A drum that carries vacuum nozzles is indexed by a servo through this gear, three to one. The motor's pinion has 24 teeth of module 0.5, a face 8 wide, and its axis 24 mm from the drum's. It is split across its face into two halves, sprung against each other to take out the play. Measure heights from a shoulder on the drum's shaft, where the gear sits; the pinion spans 0 to 8. The shaft there is 19.03 in diameter, with a flat 9.0 from its axis. At height 11 the inner ring of a ball bearing, 23.4 across, presses down on the gear; the outer ring must not be touched. A fixed shelf begins at height 9, with a 26 mm hole round the shaft. The drum is driven with 0.28 N m, at peak 0.85. Make 1,800 a year.

Three to one on a 24-tooth pinion gives 72 teeth, a pitch diameter of 36 and 37 over the tips, so it comes out of 38 mm bar. Peak torque on the gear is 0.85 N m, or 47 N at the teeth. One half of the split pinion, 4 wide, can carry all of it, which bends the gear's teeth with about 55 MPa. Pre-hardened 42CrMo4, at 30 HRC as sold, carries this without heat treatment after hobbing, which would distort such fine teeth.

Above the teeth a hub 21 in diameter and 3 high passes through the shelf's hole and meets only the bearing's inner ring. The bore is 19 with a matching flat. The 0.03 press is light, so retaining compound helps it, and the flat takes the torque.

The part in CadQuery (millimetres):

```python
"""Index gear."""

import math
import cadquery as cq

SIDES = (-1, 1)
GEAR_MODULE = 0.5
SUN_TEETH = 72
DRUM_GEAR_SEAT = 19
INDEX_GEAR_Z = 159
GEAR_FACE = 8
GEAR_HUB = 21
BACKLASH = 0.01
BEARING_Z = (170, 184)


def polar(radius, angle):
    return radius * math.cos(math.radians(angle)), radius * math.sin(math.radians(angle))


def flatted(d):
    """The bore's section, with a flat 0.5 deep toward +Y."""
    flat = d / 2 - 0.5
    half = math.sqrt((d / 2) ** 2 - flat**2)
    return cq.Workplane("XY").moveTo(-half, flat).threePointArc((0, -d / 2), (half, flat)).close()


def toothed(teeth):
    """A spur gear's section, 20 degree involute, with a tooth on +X."""
    pitch = GEAR_MODULE * teeth / 2
    base, root, tip = pitch * math.cos(math.radians(20)), pitch - 1.25 * GEAR_MODULE, pitch + GEAR_MODULE

    def involute(r):
        return math.sqrt((r / base) ** 2 - 1) - math.acos(base / r)

    flank = [
        (r, math.degrees((math.pi * GEAR_MODULE / 2 - BACKLASH) / (2 * pitch) + involute(pitch) - involute(r)))
        for r in (root, pitch, tip)
    ]
    section = cq.Workplane("XY")
    for k in range(teeth):
        middle = 360 * k / teeth
        rise, fall = ([polar(r, middle + side * half) for r, half in flank] for side in SIDES)
        section = section.lineTo(*rise[0]) if k else section.moveTo(*rise[0])
        section = section.threePointArc(rise[1], rise[2]).lineTo(*fall[2]).threePointArc(fall[1], fall[0])
    return section.close()


teeth = SUN_TEETH
face = GEAR_FACE
bore = flatted(DRUM_GEAR_SEAT)
hub = BEARING_Z[0] - INDEX_GEAR_Z - GEAR_FACE

result = (
    toothed(teeth)
    .extrude(face)
    .union(cq.Workplane("XY", origin=(0, 0, face)).circle(GEAR_HUB / 2).extrude(hub))
    .cut(bore.extrude(face + hub))
)
```
